A robot's base joint turns ±170 degrees about a fixed tube that guards the cables in its middle. We make 150 robots a year, one tube each.

Heights run upward from the floor of the tube's seat in the base. The seat is a 76 mm bore, 8 mm deep, with a 60 mm hole below it. A reducer's output face, with a 51 mm bore, closes the seat from above. Higher up, a sleeve of 54 mm bore spins round the tube at about 1,000 rpm. A lip seal for a 50 mm shaft runs on it from 130 to 138 mm. The housing's opening above is 54 mm wide and ends at 152 mm.

Grease surrounds the tube and must reach neither the cables nor the base. A loose cable bundle, 25 mm thick, passes through, twists with the joint and leans on the lower mouth with about 10 N.

The lip seal fixes the outside at 50 mm and asks for a round, smooth steel surface, so the tube is turned from thick-walled C45 and blackened. It leaves 2 mm all round to the spinning sleeve.

A bore of 43 mm leaves a 3.5 mm wall and plenty of room for the 25 mm bundle to move. The lower mouth flares from 43 to 52 mm over 8 mm, to let the cables lean on a slope and not on an edge. Left plain, the slope would meet the bore and the lower face in corners of 151 and 119 degrees, and the twisting bundle could rub on them, so both are rounded to 3 mm. That opens the lower face to 55.5 mm, still inside the 60 mm hole below.

A flange of 75.96 x 8 mm fills the seat. The reducer's face shuts it in, so it needs no screws. Grease could still creep round the flange, so its rim has a groove with a 73 mm root for an O-ring of 2 mm cord. The 1.5 mm left to the seat squeezes the cord by a quarter.

The tube is 145 mm long: 7 mm past the seal and 7 mm short of the opening's end.

It enters the seal from below, against the lip, which is 1 to 2 mm narrower than the tube until it is stretched. With only a 0.5 mm chamfer, the tube's top would still be 49 mm wide at its end, and could fold or cut the lip and let grease through to the cables. So its top 5 mm taper smoothly from 50 down to 46.5 mm, which is 1.5 mm narrower than the tightest lip, and both ends of the taper are rounded. It begins 1.5 mm above the seal and leaves 1.75 mm of wall at the end, less the broken edges.

CAD program (CadQuery, mm):

```python
"""Centre tube."""

import cadquery as cq

LEAD = 0.5  # lead-in chamfer
PLAY = 0.04

TUBE_D, TUBE_BORE, TUBE_FLANGE, TUBE_FLANGE_T = 50, 43, 76, 8
TUBE_MOUTH, TUBE_ROUND = 52, 3  # flared where the harness leans on it, and rounded at both ends of the slope
TUBE_TIP, TUBE_TAPER = 46.5, 5  # end diameter and length of the taper that opens the seal's lip
TUBE_GROOVE = (73, 2.7, 5.3)  # root, z from, z to: O-ring 73 x 2
TUBE_L = 145


def rims(*places):
    """Picks the circular edges at the given (diameter, z) places."""
    return lambda edge: any(
        abs(2 * edge.radius() - d) < 0.01 and abs(edge.Center().z - z) < 0.01 for d, z in places
    )


flange_r = (TUBE_FLANGE - PLAY) / 2
profile = [
    (flange_r - LEAD, 0),
    (flange_r, LEAD),
    (flange_r, TUBE_FLANGE_T - LEAD),
    (flange_r - LEAD, TUBE_FLANGE_T),
    (TUBE_D / 2, TUBE_FLANGE_T),
    (TUBE_D / 2, TUBE_L - TUBE_TAPER),
    (TUBE_TIP / 2, TUBE_L),
    (TUBE_BORE / 2 + LEAD, TUBE_L),
    (TUBE_BORE / 2, TUBE_L - LEAD),
    (TUBE_BORE / 2, TUBE_FLANGE_T),
    (TUBE_MOUTH / 2, 0),
]

tube = cq.Workplane("XZ").polyline(profile).close().revolve(360, (0, 0, 0), (0, 1, 0))
tube = (
    tube.edges("%CIRCLE")
    .filter(rims((TUBE_D, TUBE_L - TUBE_TAPER), (TUBE_MOUTH, 0), (TUBE_BORE, TUBE_FLANGE_T)))
    .fillet(TUBE_ROUND)
)
tube = tube.edges("%CIRCLE").filter(rims((TUBE_TIP, TUBE_L))).fillet(1)

root, z0, z1 = TUBE_GROOVE
groove = cq.Workplane("XY", origin=(0, 0, z0)).circle(root).circle(root / 2).extrude(z1 - z0)

result = tube.cut(groove)
```
